Under the tip of a robot's extending arm hangs an enclosure for a motor-drive board of 64 × 56 × 1.6 mm with 2.4 mm holes at 57 × 49 mm; this is its lower half. The upper half is fixed to the arm and ends in a rim 94 mm long and 73 mm wide. From the middle of the rim's front edge, its roof has four screw holes at 19 and 74 mm back and 31.3 mm to each side, and the roof's underside lies 15 mm above the rim. The gripper motor's lead crosses the middle of the front edge and must be free to sag below the rim when the wrist rises, and cables enter at the rear through a port 44 mm wide that continues downward. The wrist motor's mount, with a plate on its left, hangs from above into the front left of the enclosure: seen facing forward, the mount takes up 3 to 26.6 mm behind the front edge and 11.5 to 25.5 mm left of the middle, down to 24.2 mm below the rim, and the plate 2.3 to 28 mm behind the edge and 25.5 to 28.5 mm left of the middle, down to 21.5 mm below the rim. The motor's lead leaves at the mount's bottom. With the arm level, the floor is 56 mm below the rim. The load is the board's own weight. Make five a year.

It is a thin-walled tray with tall posts, made five times a year and hardly loaded: laser-sintered PA12, used as printed, with 2 mm walls.

I make it 31.5 mm deep, which leaves about 24 mm above the floor with the arm level, and inside it 5.3 mm under the wrist motor's mount for the motor's lead. The board lies behind that mount, and its front edge reaches 0.7 mm under the plate, with 1.4 mm of height between them. The board stands on four posts 5 mm high, clear of its soldered pins, and is held by small tapping screws.

The four fixing posts are 5.2 mm across and rise 15 mm above the rim to meet the roof, so the screws go in from above and clamp post to roof. Below the rim a rib ties each one to the side wall. The rear two pass the board's edge with 0.7 mm to spare. The front left one passes the plate beside the wrist motor with only 0.2 mm, which is less than printing holds; if it rubs there, scrape the post until it clears.

A half-round notch of 7 mm radius in the front wall takes the sagging lead. In the rear wall the cable port goes on 11.5 mm below the rim.

CAD program (CadQuery, mm):

```python
"""Box. The middle of the rim's front edge lies at (11, 0, -36.5); x runs back, z up, and the left side is -y."""

import cadquery as cq

BOARD_L = 64
BOARD_T = 1.6
BOARD_HOLES = (57, 49)
POST_H = 5
BOX_X, BOX_Y, BOX_Z, BOX_SEAM, BOX_WALL, BOX_SCREW_X, BOX_SCREW_Y = (11, 105), 36.5, (-68, -19.5), -36.5, 2, (30, 85), 31.3
LEAD_NOTCH_D = 14  # in the box's front wall


def block(x, y, z):
    return cq.Workplane("XY", origin=(x[0], y[0], z[0])).box(x[1] - x[0], y[1] - y[0], z[1] - z[0], centered=False)


def rounds(places, d, z):
    """Upright pins of diameter d at each place, over the span z."""
    return cq.Workplane("XY", origin=(0, 0, z[0])).pushPoints(places).circle(d / 2).extrude(z[1] - z[0])


def pilots(places, d, top, length):
    """Holes of 0.8 d for thread-forming screws, down from top."""
    return rounds(places, 0.8 * d, (top - length, top))


SIDES = (-1, 1)  # left, right
BOX_SCREWS = [(x, side * BOX_SCREW_Y) for x in BOX_SCREW_X for side in SIDES]
TIP_BOARD = (BOX_X[1] - BOX_WALL - 0.7 - BOARD_L / 2, 0, BOX_Z[0] + BOX_WALL + POST_H)
BOARD_SCREWS = [(TIP_BOARD[0] + i * BOARD_HOLES[0] / 2, j * BOARD_HOLES[1] / 2) for i in SIDES for j in SIDES]

floor = BOX_Z[0] + BOX_WALL
inner_x = (BOX_X[0] + BOX_WALL, BOX_X[1] - BOX_WALL)
inner_y = BOX_Y - BOX_WALL

box = block(BOX_X, (-BOX_Y, BOX_Y), (BOX_Z[0], BOX_SEAM)).edges("|Z").fillet(1.5)
box = box.cut(block(inner_x, (-inner_y, inner_y), (floor, BOX_SEAM)).edges("|Z").fillet(0.5))
box = box.cut(block((inner_x[1], BOX_X[1]), (-22, 22), (-48, -25)))  # cable port

# the gripper motor's lead swings down into this as the wrist rises
box = box.cut(cq.Workplane("YZ", origin=(BOX_X[0], 0, BOX_SEAM)).circle(LEAD_NOTCH_D / 2).extrude(BOX_WALL))

# screw posts, each with a rib to the side wall
post_top = BOX_Z[1] - BOX_WALL
box = box.union(rounds(BOX_SCREWS, 5.2, (BOX_Z[0] + 1, post_top)))
rib = BOX_Y - BOX_SCREW_Y - 1
for x, y in BOX_SCREWS:
    rib_y = (y, y + rib) if y > 0 else (y - rib, y)
    box = box.union(block((x - 1.5, x + 1.5), rib_y, (BOX_Z[0] + 1, BOX_SEAM)))
box = box.cut(pilots(BOX_SCREWS, 2.2, post_top, 9.5 + 1 - BOX_WALL))

# board posts
box = box.union(rounds(BOARD_SCREWS, 5, (floor, TIP_BOARD[2])))
box = box.cut(pilots(BOARD_SCREWS, 2.2, TIP_BOARD[2], 6.5 + 1 - BOARD_T))

result = box
```
